- Gives a classroom robot car its grip on table tops, floors and printed mats.
- It sits on a plastic rim 28 mm across and 6.5 mm wide. Midway along, the rim has a raised bead 2 mm wide and 0.6 mm high.
- The axle must run 17 mm above the floor.
- Each wheel drives with up to 0.06 N·m, forward and reverse, and may carry 32 N when a child presses on the car.
- A technician must be able to change it by hand, with no glue.
- Needed: 6,000 a year, two per car.

Natural rubber grips smooth table tops and stretches far enough to be its own fastening. I mould it as a ring, 6.5 mm wide to match the rim and 33.5 mm across. On the rim it stretches to 34 mm, which puts the axle at 17 mm. A ring moulded 34 mm across would stretch to about 34.5 mm, and the axle would run about 0.25 mm too high.

The bore is 27.4 mm, so the tyre sits about 2% stretched and holds by its own tension. A groove inside takes the rim's bead and stops the tyre from walking off sideways. To pass over the 29.2 mm bead it stretches by less than 7%, easy by hand. The groove's sides slope, from 2.2 mm wide at its mouth to 1.8 at the bottom, so the tyre also strips off the core of the mould.

The tread has 60 cross grooves, 0.7 mm wide and 0.4 mm deep. They leave 1.75 mm of rubber over the bead, the thinnest place. The outer edges are rounded to 0.8 mm.

CAD program (build123d, mm):

```python
"""Tyre."""

from build123d import *

WHEEL_R = 16.75  # as moulded; on the rim it stretches to 17
WHEEL_W = 6.5
RIM_R = 14
BEAD_W, BEAD_H = 2, 0.6  # the rib that keeps the tyre on
TYRE_STRETCH, TYRE_EDGE = 0.3, 0.8
TREADS, TREAD_W, TREAD_DEEP = 60, 0.7, 0.4


def outline(corners):
    """A polygon of (x, y) and (x, y, corner radius)."""
    with BuildSketch() as sketch:
        Polygon(*[corner[:2] for corner in corners], align=None)
        for x, y, radius in (corner for corner in corners if len(corner) == 3):
            fillet(sketch.vertices().sort_by_distance((x, y, 0))[0], radius)
    return sketch.sketch


bore, middle = RIM_R - TYRE_STRETCH, WHEEL_W / 2
groove = [(bore, middle + BEAD_W / 2 + 0.1), (RIM_R + BEAD_H, middle + BEAD_W / 2 - 0.1), (RIM_R + BEAD_H, middle - BEAD_W / 2 + 0.1), (bore, middle - BEAD_W / 2 - 0.1)]
with BuildPart() as tyre:
    revolve(Plane.XZ * outline([(bore, 0), (WHEEL_R, 0, TYRE_EDGE), (WHEEL_R, WHEEL_W, TYRE_EDGE), (bore, WHEEL_W), *groove]), Axis.Z)
    with BuildSketch():
        with PolarLocations(WHEEL_R - TREAD_DEEP + TREAD_W, TREADS, 180 / TREADS):
            SlotOverall(2 * TREAD_W, TREAD_W)
    extrude(amount=WHEEL_W, mode=Mode.SUBTRACT)

result = tyre.part
```
